A server blade shows its health as a lit bar on the front. One small light on the circuit board has to fill the whole bar.

Datum: the lower left corner of the bezel's window, on its front face; u to the right, v up, depth rearward.
- The window is 16.5 × 3.0 mm, in a wall 1.5 mm thick.
- The light is at u 5.0, v 1.8, depth 23. Don't touch it.
- A steel sheet stands behind the bezel, its front at depth 5, above v 1.2. It is cut away left of u 6.8, from v -1.5 to 3.6, back to depth 21.8.
- The bar must be held once bezel and sheet are screwed together, and must not drop out before.
- Green or red light must pass unchanged.
- 20,000 a year.

Light has to travel 23 mm through a narrow cut and then spread to 16.5 mm, so one clear polycarbonate moulding does both. A square stem of 2.4 mm starts 0.3 mm from the light and passes the steel with 0.6 mm to spare at the side and above. Between depths 4.7 and 1.5 it fans out to 15.7 mm, and the bar in front fills the window, but for a gap of 0.05 mm all round, and stands 0.2 mm proud.

A crush rib on each end face holds the bar during assembly. A plain press fit, 0.02 mm oversize at each end, can't be relied on: the overlap is 0.04 mm in all, while bar and window each vary by about ±0.05 mm in moulding, so a bar can be 0.06 mm loose and drop out. With the gap of 0.05 mm all round, even the largest bar enters the smallest window. The ribs are 0.15 mm high and run front to back; they overlap the window by 0.2 mm in all, and by at least 0.1 mm after the scatter. They start 0.3 mm behind the bezel's face, so the bar is in the window before they bite, and they lie level with the stem's underside, where the mould parts, so they need no slide. Once bezel and sheet are screwed together, a lug takes over: it rises 0.9 mm above the window behind the bezel's wall and reaches back to the steel sheet, so the bar can go neither way.

The part is moulded flat, with its gate on the lug's right side, behind the bezel's wall, where the scar touches nothing. On the bar's end faces it would spoil the fit. The fan is short, only 3.2 mm, and the right end lies furthest from the stem, so evenness of the light is still to be tested.

The part in OpenSCAD (millimetres):

```openscad
// Health bar, in the blade's x, y and z. The brief's datum lies at (2.5, 0, 43.7); u runs along x, depth along y, v along z.

$fn = 96;

WALL = 1.5;
LIGHTS = [[7.5, 21.8], [7.5, 14.8]];
LIGHT_W = 2.4;
HEALTH_X = [2.5, 19];
HEALTH_Z = [43.7, 46.7];
MOUTH_Y = 5;
BOARD_Y = [23, 500];
GAP = 0.05;  // gap around the bar in its window
RIB = 0.15;  // height of the crush ribs

function span(size, middle = 0) = [middle - size / 2, middle + size / 2];

left = HEALTH_X[0];
right = HEALTH_X[1];
a = span(LIGHT_W, LIGHTS[0][0])[0];
b = span(LIGHT_W, LIGHTS[0][0])[1];
parting = HEALTH_Z[1] - LIGHT_W;  // the mould parts at the stem's underside

module block(xs, ys, zs) {
    translate([0, 0, zs[0]])
        linear_extrude(height = zs[1] - zs[0])
            polygon([
                [xs[0], ys[0]],
                [xs[1], ys[0]],
                [xs[1], ys[1]],
                [xs[0], ys[1]],
            ]);
}

module bar() {
    block([left + GAP, right - GAP], [-0.2, WALL], [HEALTH_Z[0] + GAP, HEALTH_Z[1] - GAP]);
}

// one outline through the bar, with a pointed crush rib at each end
module ribs() {
    translate([0, WALL, 0])
        rotate([90, 0, 0])
            linear_extrude(height = WALL - 0.3)
                polygon([
                    [left + GAP - RIB, parting],
                    [left + GAP, parting - RIB],
                    [right - GAP, parting - RIB],
                    [right - GAP + RIB, parting],
                    [right - GAP, parting + RIB],
                    [left + GAP, parting + RIB],
                ]);
}

module stem() {
    translate([0, 0, parting])
        linear_extrude(height = LIGHT_W)
            polygon([
                [left + 0.4, WALL],
                [right - 0.4, WALL],
                [b, MOUTH_Y - 0.3],
                [b, BOARD_Y[0] - 0.3],
                [a, BOARD_Y[0] - 0.3],
                [a, MOUTH_Y - 0.3],
            ]);
}

// caught between bezel and steel sheet
module catch() {
    block([b + 1.5, b + 4], [WALL, MOUTH_Y], [parting, HEALTH_Z[1] + 0.9]);
}

union() {
    bar();
    ribs();
    stem();
    catch();
}
```
